Needed: 10,000 recessed pulls a year, five for each machine, by which a fitter lifts off its sheet-steel covers. Each sits in a square-cornered cut-out 99.4 mm wide and 22.4 high in powder-coated sheet 1 mm thick, with 25 mm free behind the sheet, and must go in from the outside without tools because the back of most covers is closed off by then. The heaviest cover weighs about 6 kg and may hang from one pull, which is 6 × 9.81 = 59 N upward.

A pull that is pushed in from outside has to hold itself, so I mould it in ABS with its own snaps; 10,000 a year pays for the tool.

The body is 99 × 22 mm, 0.2 mm clear of the cut-out on each side. A 2 mm flange of 103 × 28 mm covers the cut edge. Each long side carries two barbs, 8 mm wide, which stand 0.7 mm beyond the edge of the cut-out. Their ramps rise at 22.5° and stand out of the walls over only the last 2 to 3 mm before the crest, so the 2 mm walls are pressed in by 0.7 mm over the last 1.7 mm of ramp as the pull goes in. Their catching faces lie 1.4 mm behind the flange, which leaves room for the sheet and its paint.

The recess is 18 mm high at the mouth and 20 mm deep. Its lower side is a quarter round that leads the fingertips in under the flat upper wall. That wall takes the lift and bears on the sheet along its whole length: 59 / (99 × 1) = 0.6 MPa.

CAD program (CadQuery, mm):

```python
"""Handle. A recessed pull with a quarter-round scoop; two barbs on each long wall snap behind the sheet.

Drawn lying on its back: z = 0 is the sheet's outer face, +Z points out of the cover, and +Y is up on the machine.
"""

import math

import cadquery as cq

HANDLE, HANDLE_HOLE = (103, 28), (99.4, 22.4)
BARB_SPAN, BARB_W, BARB_GAP, BARB_CATCH = 36, 8, 1.4, 0.7
DRAFT = 1
CORNER = 0.8

long, high, crest = HANDLE_HOLE[0] - 0.4, HANDLE_HOLE[1] - 0.4, HANDLE_HOLE[1] / 2 + BARB_CATCH


def scoop(wall):
    """The drafted quarter-round body, set in by the wall thickness."""
    wide, deep = long - 2 * wall, high - 2 * wall
    narrowing = 2 * 20 * math.tan(math.radians(DRAFT))
    body = (
        cq.Workplane("XY", origin=(0, 0, wall))
        .rect(wide, deep)
        .workplane(offset=-20)
        .rect(wide - narrowing, deep - narrowing)
        .loft()
    )
    back = wall - high / 2 - 0.01
    section = (
        cq.Workplane("YZ")
        .polyline([(high, wall), (back, wall), (back, wall - 20.01), (high, wall - 20.01)])
        .close()
        .extrude(HANDLE[0] / 2, both=True)
        .faces("<Y")
        .edges("<Z")
        .fillet(18.5 - wall)
    )
    return body.intersect(section)


result = (
    cq.Workplane("XY")
    .box(*HANDLE, 2, centered=(True, True, False))
    .edges("|Z")
    .fillet(2)
    .faces(">Z")
    .edges()
    .chamfer(0.8)
    .union(scoop(0))
    .cut(scoop(2).edges("not >Z").fillet(CORNER))
)

for u in (-BARB_SPAN / 2, BARB_SPAN / 2):
    for side in (-1, 1):
        barb = (
            cq.Workplane("YZ", origin=(u, 0, 0))
            .polyline([
                (side * (high / 2 - 1), -BARB_GAP),
                (side * crest, -BARB_GAP),
                (side * crest, -BARB_GAP - 0.6),
                (side * (high / 2 - 2), -9),
            ])
            .close()
            .extrude(BARB_W / 2, both=True)
        )
        result = result.union(barb)
```
